A robot's harness rises through its hollow first joint, and this sleeve must keep the gearbox oil away from the cables while the frame turns ±180° round it at 175°/s. Measured upward from the underside of the fixed gearbox carrier, the carrier's bore is 76 mm from 0 to 71 mm with six M5 threads on a 98 mm circle below, a fast gear with a 76 mm bore turns from 71 to 142 mm, a 70 mm shaft seal sits at 146 to 154 mm in the frame, and a V-ring at 160 to 171 mm, with a 74 mm opening in the frame between them. A plastic cable liner, 61.5 mm outside, goes in from below on three screws on the same 98 mm circle; grit and water come from above, and 2,000 sleeves are needed a year.

The sleeve has to be a pilot, an oil barrier and a seal track at once, so I turn it from C45 hollow bar, which can be hardened where the seals run.

A 112 mm flange, 5 mm thick, takes the six M5 screws and has three M4 threads between them for the liner. Above it a 75.92 mm pilot centres the sleeve in the carrier. Its 73 mm groove squeezes a 2 mm O-ring to 1.5 mm, which closes the static joint.

The body then drops to 71 mm and leaves 2.5 mm all round inside the fast gear. The top 42 mm is hardened and ground for shaft seal and V-ring: a 70 mm land, 36.5 mm long, and a taper at its end. Nothing wider passes the seal as the sleeve enters from below. The seal's free lip is 1 to 2 mm smaller than the shaft, so a plain 0.5 mm chamfer, down to 69 mm, could catch or cut it. The last 5.5 mm therefore taper from 70 to 66 mm, which is 2 mm less than the smallest lip, and the edge where the taper meets the land is polished smooth. The full land still reaches 1.5 mm past the V-ring. The taper leaves 2 mm of the 4 mm wall at the end, so the bore's top edge has a round of only 1.5 mm. The rest is plated against rust.

The 62 mm bore clears the liner. Its lower edge is rounded to 5 mm to make room for the liner's flared mouth.

CAD program (FreeCAD, mm):

```python
"""Cable sleeve. z points up, and the underside of the gearbox carrier, from which the brief measures, lies at z = 134."""

import math
import FreeCAD as App
import Part
from FreeCAD import Vector

LEAD_IN = 0.5
SLIP = 0.08  # a pilot is so much smaller than its bore

REDUCER_BORE = 76
START, END = 129, 312
PILOT = (REDUCER_BORE - SLIP) / 2
BORE = 62 / 2
FOOT_ROUND, TOP_ROUND = 5, 1.5
SEAL_TAPER = [(35, 306.5), (33, 312)]  # radius and z of its two ends: it opens the shaft seal's lip as the sleeve enters; polished where it meets the land
SLEEVE_FLANGE = 134 - START
SLEEVE_CIRCLE = 98


def polar(radius, angle):
    return radius * math.cos(math.radians(angle)), radius * math.sin(math.radians(angle))


def ring(circle, count, start=0):
    return [Vector(*polar(circle / 2, start + 360 * k / count), START) for k in range(count)]


def corner_arc(start, centre, radius, angle, end):
    """A rounded corner in the XZ plane; angle points from its centre to its middle."""
    x, z = polar(radius, angle)
    return Part.Arc(start, centre + Vector(x, 0, z), end).toShape()


SLEEVE_SCREWS, LINER_SCREWS = ring(SLEEVE_CIRCLE, 6, 30), ring(SLEEVE_CIRCLE, 3, 0)

# The outside as (radius, z), with a lead-in on each free edge
outside = [
    (BORE + FOOT_ROUND, START),
    (56 - LEAD_IN, START),
    (56, START + LEAD_IN),
    (56, 134 - LEAD_IN),
    (56 - LEAD_IN, 134),
    (PILOT, 134),
    (PILOT, 140 - LEAD_IN),
    (PILOT - LEAD_IN, 140),
    (36.5, 140),
    (36.5, 143),
    (PILOT - LEAD_IN, 143),
    (PILOT, 143 + LEAD_IN),
    (PILOT, 158 - LEAD_IN),
    (PILOT - LEAD_IN, 158),
    (35.5, 158),
    (35.5, 270),
    (35, 270),
    *SEAL_TAPER,
    (BORE + TOP_ROUND, END),
]
points = [Vector(r, 0, z) for r, z in outside]

# The bore, from the top down, with its rounded ends
bore_top = Vector(BORE, 0, END - TOP_ROUND)
bore_foot = Vector(BORE, 0, START + FOOT_ROUND)
top_arc = corner_arc(points[-1], Vector(BORE + TOP_ROUND, 0, END - TOP_ROUND), TOP_ROUND, 135, bore_top)
foot_arc = corner_arc(bore_foot, Vector(BORE + FOOT_ROUND, 0, START + FOOT_ROUND), FOOT_ROUND, 225, points[0])
bore_line = Part.LineSegment(bore_top, bore_foot).toShape()

profile = Part.Wire([*Part.makePolygon(points).Edges, top_arc, bore_line, foot_arc])
sleeve = Part.Face(profile).revolve(Vector(0, 0, 0), Vector(0, 0, 1), 360)

holes = [Part.makeCylinder(5.5 / 2, SLEEVE_FLANGE, place) for place in SLEEVE_SCREWS]
holes += [Part.makeCylinder(4 / 2, SLEEVE_FLANGE, place) for place in LINER_SCREWS]

result = sleeve.cut(holes)
Part.show(result)
```
